A hollow aluminium screw turns in a thin ball bearing, and something has to clamp the bearing's inner ring against the screw's shoulder. That is this part.

From the screw's lower end: an M17 x 1 outside thread runs up to 3.5 mm, then a relief, and the bearing's lower face is at 4.5 mm. The inner ring is 17 mm in bore and about 19.9 mm outside; the outer ring stands still and must not be touched. All this turns at 300 rpm inside a fixed chamber 23.5 mm across. A fixed nut ends 1 mm below the screw's end, so nothing may hang down past the screw.

The bearing is fitted on the bench, where a spanner can reach from the side. The working load on this part is at most 80 N, and the thread must not seize on aluminium. We use 200 a year.

Brass runs on an aluminium thread without seizing and cuts cleanly, so I turn the nut from C360 hexagon bar. The bar brings its own spanner flats, 20 mm across, and needs no milling.

The hexagon's corners would measure 23.1 mm and almost touch the 23.5 mm chamber. Turning them down to 22 mm leaves 0.75 mm all round.

The nut is 4 mm high and ends 0.5 mm above the screw's lower end. That engages 3 mm of thread, three turns, which is ample for 80 N. The top 0.5 mm is a round nose of 19.5 mm, so it presses only on the inner ring and stays clear of the outer one.

Nothing in the nut's shape keeps it from working loose as the screw starts, stops and reverses, so it goes on with medium thread-locker. I put the drop in the nut's thread, not on the screw's: the screw then pushes the surplus down, away from the bearing, where it is wiped off. A spanner can still undo the nut.

The model, in CadQuery:

```python
"""Locknut 2. z = 0 is its lower face, 0.5 mm above the screw's lower end; the nose points up, to the bearing.
It goes on with medium thread-locker, put in the nut's thread to keep it off the bearing."""

import math

import cadquery as cq

BEARING = {1: (17, 26, 5), 2: (25, 32, 4)}  # 6803 and 6705
SHOULDER_D = {1: 19.5, 2: 27}
LOCKNUT = {1: (22, 20), 2: (29.5, 28)}  # hexagon bar with its corners turned off: diameter, across flats
LOCKNUT_H = 4
LOCKNUT_NOSE = 0.5
k = 1

d, flats = LOCKNUT[k]
result = (
    cq.Workplane("XY")
    .polygon(6, flats / math.cos(math.pi / 6))
    .extrude(LOCKNUT_H - LOCKNUT_NOSE)
    .intersect(cq.Workplane("XY").circle(d / 2).extrude(LOCKNUT_H))
    .union(cq.Workplane("XY").circle(SHOULDER_D[k] / 2).extrude(LOCKNUT_H))
    .faces(">Z")
    .workplane(origin=(0, 0, 0))
    .hole(BEARING[k][0])
)
```
